Each paw of a walking toy hides a roller that turns forward freely and locks backward. This hub is its core; 400,000 are needed a year.

It turns on a fixed 2 mm steel axle between bosses 10.7 mm apart. It carries two soft tyres, each 16 mm outside, 9 mm in the bore and 3.4 mm wide, one toward each end. A pawl, 2.4 mm wide, acts in the middle plane. It pivots 11.6 mm from the axle, behind and above it, and its own weight drops its nose to about 5.2 mm from the axle's centre. Whenever the paw starts to push, the toy should lose no more than 5 mm of travel before the roller locks. A child pressing down on the toy can raise the push at the tread to 14 N.

The ratchet goes in the middle, between the tyres, so the pawl pushes evenly and the load does not tip the hub. Twelve teeth lock every π × 16/12 = 4.2 mm of travel. Finer teeth would lose less, but would be shallower and easier to skip.

The teeth rise from 5.1 to 6.2 mm radius, which keeps them 1.8 mm inside the tread. A push of 14 N gives 14 × 8/5.65 = 20 N at a tooth. On 1 × 2.4 mm of contact this is about 8 MPa. The ratchet is 3.4 mm wide, so the pawl stays on it despite side play.

The tyre seats are 9.4 mm across and stretch the 9 mm bores, which holds the tyres without glue; chamfers help them on. The hub is moulded in acetal, which runs on the bare axle in a 2.16 mm bore. The mould parts through the ratchet, the widest place.

CAD program (FreeCAD, mm):

```python
"""Roller hub. A ratchet between two tyre seats; it runs free anticlockwise, which is forward."""

import math
import FreeCAD as App
import Part
from FreeCAD import Vector

TYRE_BORE = 9
TYRE_WIDE = 3.5
RATCHET_WIDE = 3.4
ROLLER_WIDE = 2 * TYRE_WIDE + RATCHET_WIDE
RATCHET_TEETH, RATCHET_TIP, RATCHET_ROOT = 12, 6.2, 5.1
PIN = 2


def polar(r, angle, z):
    return Vector(r * math.cos(math.radians(angle)), r * math.sin(math.radians(angle)), z)


pitch, tooth = 360 / RATCHET_TEETH, ((RATCHET_ROOT, 0), (RATCHET_TIP, 0), (RATCHET_TIP, 4))
points = [polar(r, 90 + k * pitch + ahead, -RATCHET_WIDE / 2) for k in range(RATCHET_TEETH) for r, ahead in tooth]
ratchet = Part.Face(Part.makePolygon(points + points[:1])).extrude(Vector(0, 0, RATCHET_WIDE))

bottom = Vector(0, 0, -ROLLER_WIDE / 2)
seats = Part.makeCylinder(TYRE_BORE / 2 + 0.2, ROLLER_WIDE, bottom)  # stretches the tyres
seats = seats.makeChamfer(0.4, [e for e in seats.Edges if isinstance(e.Curve, Part.Circle)])

hub = ratchet.fuse(seats).removeSplitter()
hub = hub.cut(Part.makeCylinder(PIN / 2 + 0.08, ROLLER_WIDE, bottom))

result = hub
Part.show(result)
```
